- Job: holds four upright air cylinders over a router's spindles. It rides on the vertical axis, so weight counts.
- Datum: line of the cylinder rods, at the shelf's underside; x from the head's middle, y to the rear.
- Cylinders: ISO 15552, bore 50, standing on top with rods down, at x = ±72.5 and ±217.5. Collar 40 mm; four M8 on a 46.5 mm square.
- Backplate below: y = 68 to 88, 580 wide; M8 threads at x = ±145 and ±275, y = 78.
- Cable bushes, 26 mm: x = ±20 and ±270, y = -12.
- Valve blocks on top: M6 at x = ±102 and ±188, y = -87.
- Front cover: M6 at x = 0 and ±145. End stays: M8 at y = -67 and 28.
- Dust hoses pass at y = -143.
- Load: 1.18 kN upward per cylinder, perhaps all four.
- 150 a year.

Weight and many exact holes point to one milled plate of 6061, anodised, 580 x 210 x 20. In steel it would weigh nearly three times as much.

If all four cylinders press at once, 4710 N acts 78 mm ahead of the fixing screws. That is 367 N m on a section modulus of (580 - 4 x 9) x 20² / 6 = 36,300 mm³, only 10 MPa. The shelf pries on its rear edge, so without help from the stays each M8 screw holds 4710 x 88 / 10 / 4 = 10.4 kN. The 20 mm is needed for the edges, which must take M8 threads for the stays and M6 for the cover.

Each cylinder's collar drops into a 40.1 mm bore with a lead-in, so the bores set the rods' positions and the 9 mm screw holes needn't.

The plate ends at y = -122, which leaves 21 to the hoses. Everything else is a through hole, so two set-ups finish the faces. The edge threads are drilled in a jig.

The part in FreeCAD (millimetres):

```python
"""Cylinder shelf."""

import math
import FreeCAD as App
import Part
from FreeCAD import Vector

FRONT = (0, -1, 0)
UP = (0, 0, 1)
SIDES = (-1, 1)


def pm(size, middle=0):
    return (middle - size, middle + size)


def row(count, pitch, middle=0):
    return [middle + (k - (count - 1) / 2) * pitch for k in range(count)]


def grid(xs, ys, zs):
    xs, ys, zs = (v if isinstance(v, (list, tuple)) else [v] for v in (xs, ys, zs))
    return [(x, y, z) for x in xs for y in ys for z in zs]


def mid(span):
    return (span[0] + span[1]) / 2


def long(span):
    return span[1] - span[0]


PITCH = {3: 0.5, 4: 0.7, 5: 0.8, 6: 1, 8: 1.25, 10: 1.5, 12: 1.75, 16: 2, 20: 2.5}
CLEAR = {3: 3.4, 4: 4.5, 5: 5.5, 6: 6.6, 8: 9, 10: 11, 12: 13.5}
LEAD_IN = 0.5
RAILS = {25: dict(w=23, h=22, waist=16.6, screw=6, hole=7, head=11, sink=9, top=40, gap=5.5, wide=48, length=84, steel=58, holes=35, deep=8),
         15: dict(w=15, h=15, waist=11, screw=4, hole=4.5, head=7.5, sink=5.3, top=28, gap=4.3, wide=34, length=61.4, steel=39.4, holes=26, deep=5)}
CYLINDERS = {50: dict(e=65, body=106, cap=33, holes=46.5, screw=8, collar=40, nose=26.8, rod=20, out=37, thread=16, pitch=1.5, stud=32, port=13.16),  # ISO 15552
             32: dict(e=47, body=94, cap=28, holes=32.5, screw=6, collar=30, nose=18, rod=12, out=26, thread=10, pitch=1.25, stud=22, port=9.73)}
BIG = CYLINDERS[50]
GANTRY_Y = 3070
PAD_T = 15
PLATE_T = 25  # carriage plate, drive shelf, and the side plates at their block seats
BEAM = (200, 300, 12, 24)
BEAM_FRONT = GANTRY_Y - BEAM[0] / 2
CARRIAGE_BACK = BEAM_FRONT - PAD_T - RAILS[25]["top"]
CARRIAGE_FRONT = CARRIAGE_BACK - PLATE_T
RISER = 30
SLIDE_T = 20
BACKPLATE_W, BACKPLATE_Z = 580, (1261, 1741)
BACKPLATE_BACK = CARRIAGE_FRONT - RISER - RAILS[25]["top"]
BACKPLATE_FRONT = BACKPLATE_BACK - SLIDE_T
STATIONS = row(4, 145)
AIR_Y = 2732
FACING = (1, -1, 1, -1)  # the ports of each pair of cylinders face each other; the spindles' cables rise on the other side
WAY_OFF, WAY_Y, WAY_BUSH = 52.5, 2720, (22, 26, 32)  # the bush's bore, body and flange
WAY_XS = [x - way * WAY_OFF for x, way in zip(STATIONS, FACING)]
SHELF_FRONT, SHELF_Z, SHELF_SCREWS = 2610, (BACKPLATE_Z[1], BACKPLATE_Z[1] + SLIDE_T), (-275, -145, 145, 275)
ISLAND_XS = pm(145)
ISLAND_Y = 2645
VALVE_PITCH = 18
VALVE_COVER_SCREWS = row(3, 145)
STAY_SCREWS = [(BACKPLATE_FRONT + SLIDE_T / 2, z) for z in (1643, 1700)] + [(y, mid(SHELF_Z)) for y in (2665, 2760)]


def moved(points, x=0, y=0, z=0):
    return [(p[0] + x, p[1] + y, p[2] + z) for p in points]


def block(xs, ys, zs):
    return Part.makeBox(long(xs), long(ys), long(zs), Vector(xs[0], ys[0], zs[0]))


def holes(points, way, d, depth):
    """Holes from the face that looks toward way."""
    return [Part.makeCylinder(d / 2, depth, Vector(*p), Vector(*way) * -1) for p in points]


def taps(points, way, d, depth):
    """Blind tapped holes, drilled three pitches past the thread."""
    pitch = PITCH[d]
    core = round(d - pitch + 0.001, 1) / 2
    end = depth + 3 * pitch
    inward = Vector(*way) * -1
    tools = []
    for p in points:
        start = Vector(*p)
        thread = Part.makeCylinder(d / 2, depth, start, inward)
        drill = Part.makeCylinder(core, end - depth, start + inward * depth, inward)
        tip = Part.makeCone(core, 0, core * math.tan(math.radians(31)), start + inward * end, inward)
        tools.append(thread.fuse([drill, tip]))
    return tools


def bore(point, way, d, depth):
    """A seat with its lead-in."""
    start, inward = Vector(*point), Vector(*way) * -1
    lead_in = Part.makeCone(d / 2 + LEAD_IN, d / 2, LEAD_IN, start, inward)
    seat = Part.makeCylinder(d / 2, depth - LEAD_IN, start + inward * LEAD_IN, inward)
    return lead_in.fuse(seat)


def valve_screws(count):
    return pm(count * VALVE_PITCH / 2 + 7)


SHELF_MOUNTS = grid(SHELF_SCREWS, BACKPLATE_FRONT + SLIDE_T / 2, SHELF_Z[0])
ISLAND_MOUNTS = grid([m + x for m in ISLAND_XS for x in valve_screws(4)], ISLAND_Y, SHELF_Z[1])


def cylinder_screws(xs, y, z, size=BIG):
    return [p for x in xs for p in grid(pm(size["holes"] / 2, x), pm(size["holes"] / 2, y), z)]


top = SHELF_Z[1]
shelf = block(pm(BACKPLATE_W / 2), (SHELF_FRONT, BACKPLATE_BACK), SHELF_Z)
tools = [bore((x, AIR_Y, top), UP, BIG["collar"] + 0.1, SLIDE_T) for x in STATIONS]
tools += holes(cylinder_screws(STATIONS, AIR_Y, top) + moved(SHELF_MOUNTS, z=SLIDE_T), UP, CLEAR[8], SLIDE_T)
tools += holes(grid(WAY_XS, WAY_Y, top), UP, WAY_BUSH[1], SLIDE_T)
tools += holes(ISLAND_MOUNTS, UP, 6, SLIDE_T)
tools += taps(grid(VALVE_COVER_SCREWS, SHELF_FRONT, mid(SHELF_Z)), FRONT, 6, 12)
for side in SIDES:
    tools += taps([(side * BACKPLATE_W / 2, y, z) for y, z in STAY_SCREWS[2:]], (side, 0, 0), 8, 16)
shelf = shelf.cut(tools).removeSplitter()

# The piece's own origin is at this point of its link
result = shelf.translated(Vector(0, -AIR_Y, -SHELF_Z[0]))
Part.show(result)
```
